Design a holder for a depth camera; each robot has two, so 2,000 a year, and one design should serve both places.

Take as datum the point midway between two 4.5 mm holes in a flat deck, on its upper face. The holes are 40 mm apart across the robot, and their M4 screws come up from below, where nobody can hold a nut on top.

The camera measures 90 x 25 x 25 mm and weighs 72 g. Its back has two M3 threads, 5 mm deep and 45 mm apart. The middle of that back belongs 23 mm ahead of the datum and 23 mm above the deck, with the camera looking forward and 15 degrees down. The cover's inside is 55 mm ahead of the datum.

The robot crosses sills and lift gaps all day, and the aim must not drift.

A 72 g camera needs little strength but a fixed angle, so I fold the holder from 2 mm galvanised sheet: laser cut, with a single bend. The bend sets the 15 degrees, and no adjustment can work loose.

The foot is 62 mm wide and points backward, away from the camera. Its two 5.4 mm holes take M4 clinch nuts, since a loose nut could not be held. They lie 16 mm behind the bend, well clear of the stretched metal.

The leg is 33 mm long and leans forward. Two 3.4 mm holes, 45 mm apart and 23 mm up the leg, put the camera's back where it is wanted. An M3 x 6 screw through the 2 mm sheet enters the camera by 4 mm and does not bottom in its 5 mm thread.

Both places use the same deck holes and the same tilt, so the two brackets are identical.

The model, in CadQuery:

```python
"""Camera bracket."""

import math
import cadquery as cq

CAMERA_TILT = 15
CAMERA_PITCH = 45
CAMERA_UP = 23
BRACKET_W, BRACKET_FOOT, BRACKET_LEG, BRACKET_SCREW = 62, 24, 33, (20, 16)
SHEET_T = 2  # bent at an inside radius of one thickness
CLEAR = {3: 3.4, 4: 4.5, 5: 5.5, 6: 6.6}
CLINCH_HOLE = 5.4


def polar(r, angle, about=(0, 0)):
    return about[0] + r * math.cos(math.radians(angle)), about[1] + r * math.sin(math.radians(angle))


def pairs(*points):
    """Each point on the right and on the left."""
    return [(side * x, y) for x, y in points for side in (1, -1)]


BRACKET_FACE = cq.Plane(
    origin=(0, 0, SHEET_T / 2),
    xDir=(1, 0, 0),
    normal=(0, math.cos(math.radians(CAMERA_TILT)), -math.sin(math.radians(CAMERA_TILT))),
)  # middle of its leg


def make_camera_bracket():
    """The foot points to -y and the leg leans to +y, with the camera on its front.
    The origin lies on the deck at the bend, 16 ahead of the datum between the deck's holes."""
    tip = polar(BRACKET_LEG, 90 - CAMERA_TILT, (0, SHEET_T / 2))
    corner = SHEET_T / 2 * math.tan(math.radians((90 - CAMERA_TILT) / 2))
    bracket = (
        cq.Workplane("YZ")
        .polyline([
            (-BRACKET_FOOT, 0),
            (corner, 0),
            polar(SHEET_T / 2, -CAMERA_TILT, tip),
            polar(SHEET_T / 2, 180 - CAMERA_TILT, tip),
            (-corner, SHEET_T),
            (-BRACKET_FOOT, SHEET_T),
        ])
        .close()
        .extrude(BRACKET_W / 2, both=True)
        .edges("|X").edges(cq.selectors.NearestToPointSelector((0, corner, 0)))
        .fillet(2 * SHEET_T)
        .edges("|X").edges(cq.selectors.NearestToPointSelector((0, -corner, SHEET_T)))
        .fillet(SHEET_T)
    )
    clinch_holes = (
        cq.Workplane("XY")
        .pushPoints(pairs((BRACKET_SCREW[0], -BRACKET_SCREW[1])))
        .circle(CLINCH_HOLE / 2)
        .extrude(SHEET_T)
    )
    camera_holes = (
        cq.Workplane(BRACKET_FACE)
        .pushPoints(pairs((CAMERA_PITCH / 2, -CAMERA_UP)))
        .circle(CLEAR[3] / 2)
        .extrude(SHEET_T, both=True)
    )
    return bracket.cut(clinch_holes).cut(camera_holes)


result = make_camera_bracket()
```
